A spring-loaded nylon fork pushes this small wheel along a flat, silver-plated brass track each time a boat's switch is worked. It should roll, so that the switch stays light and the plating lasts.

Requirements, from the axle's centre:

- The fork's slot is 1.8 mm wide and its cheeks measure 4.2 mm over the outside. Each has a round seat of 1.4 mm, entered through a 0.95 mm throat.
- The slot's floor is 2.3 mm from the seats' centre.
- With the fork pressed onto the axle, its corners reach 1.7 mm towards the track at the steepest lean, and must not touch it.
- Load on the track: up to about 16 N.
- Greased, in sea air.
- 80,000 a year.

The spring presses the seats down onto the axle. That takes up 0.1 mm of play and leaves the slot's floor 2.2 mm from the axle's centre. The wheel's radius must lie between 1.7 mm, where the fork would scrape, and 2.2 mm, where the wheel would rub on the slot's floor. I take 2 mm, so the diameter is 4 mm with 0.3 mm to spare at the track and 0.2 mm at the floor.

Wheel and axle are one piece of stainless steel 304, turned from bar and tumbled, which suits 80,000 a year and needs no joint. The wheel is 1.6 mm wide, for 0.1 mm of play a side. Its rim is rounded by 0.2 mm, to spare the plating.

The axle is 1.2 mm thick and 4 mm long: it turns freely in the seats, must be clicked through the throat, and stays inside the cheeks. Each end carries 8 N on about 1.1 x 1.2 mm of nylon, or 6 MPa.

The part in CadQuery (millimetres):

```python
"""Roller."""

import cadquery as cq

ROLLER_D = 4
ROLLER_W = 1.6
AXLE_D = 1.2
AXLE_L = 4

roller = (
    cq.Workplane("XY")
    .circle(ROLLER_D / 2)
    .extrude(ROLLER_W / 2, both=True)
    .edges("%CIRCLE")
    .fillet(0.2)
)
axle = cq.Workplane("XY").circle(AXLE_D / 2).extrude(AXLE_L / 2, both=True)

result = roller.union(axle)
```
